In a cyclone, clean air leaves through a central tube that continues upwards as a taper into the fan's rotating inlet. This part joins tube and taper, and hangs them in the barrel. The datum is its underside, on the tube's axis.

- Below: a tube 252 mm outside and 250 mm inside, ending at the datum.
- Above: a taper of 1 mm sheet, 250 mm inside at its foot. Its mouth, about 205 mm higher, must run with 5 mm of radial gap inside the fan's neck.
- Seat: a fixed partition with a 256 mm hole and four M6 threads on a 280 mm circle. It may sit up to 1.5 mm off the fan's axis, and this has to be corrected at assembly.
- Bolts go in from above; their heads have flanges 14 mm across.
- Tube, taper and grille weigh 2.5 kg.
- In fine wood dust. 2,000 a year.

What matters here is that the taper's mouth can be centred in the fan after everything else is welded. The part is a flat ring of 1.5 mm DC01, laser-cut, with tube and taper welded to its two faces.

Its four holes are 9 mm wide for 6 mm bolts. The whole assembly can therefore move 1.5 mm in any direction before the bolts are tightened. That takes up the partition's error, which would otherwise use up nearly a third of the 5 mm gap. At full shift the bolt's flange still reaches 7 - 1.5 = 5.5 mm from the hole's centre, and covers the 4.5 mm radius.

The bore is 248 mm, so 1 mm of the ring shows inside tube and taper, and both stand on metal over their full thickness. The tube must be welded on this step, from inside, before the grille goes in. Outside it there is only (256 - 252) / 2 = 2 mm to the edge of the partition's hole, and the shift needs 1.5 mm of that: a bead 1 mm wide would already stop it at 1 mm. The outside is 304 mm. It overlaps the partition by 24 mm all round, enough for the bolt heads, and closes the gap round the tube.

CAD program (CadQuery, mm):

```python
"""Vortex flange."""

import cadquery as cq

SHEET = 1.5
VORTEX_FLANGE, VORTEX_BORE, VORTEX_CIRCLE, VORTEX_HOLE = 304, 248, 280, 9  # the holes are wide, to centre the taper in the impeller's eye


def ring(outside, bore, h):
    return cq.Workplane("XY").circle(outside / 2).circle(bore / 2).extrude(h)


flange = ring(VORTEX_FLANGE, VORTEX_BORE, SHEET).cut(
    cq.Workplane("XY")
    .polarArray(VORTEX_CIRCLE / 2, 45, 360, 4)
    .circle(VORTEX_HOLE / 2)
    .extrude(SHEET)
)

result = flange
```
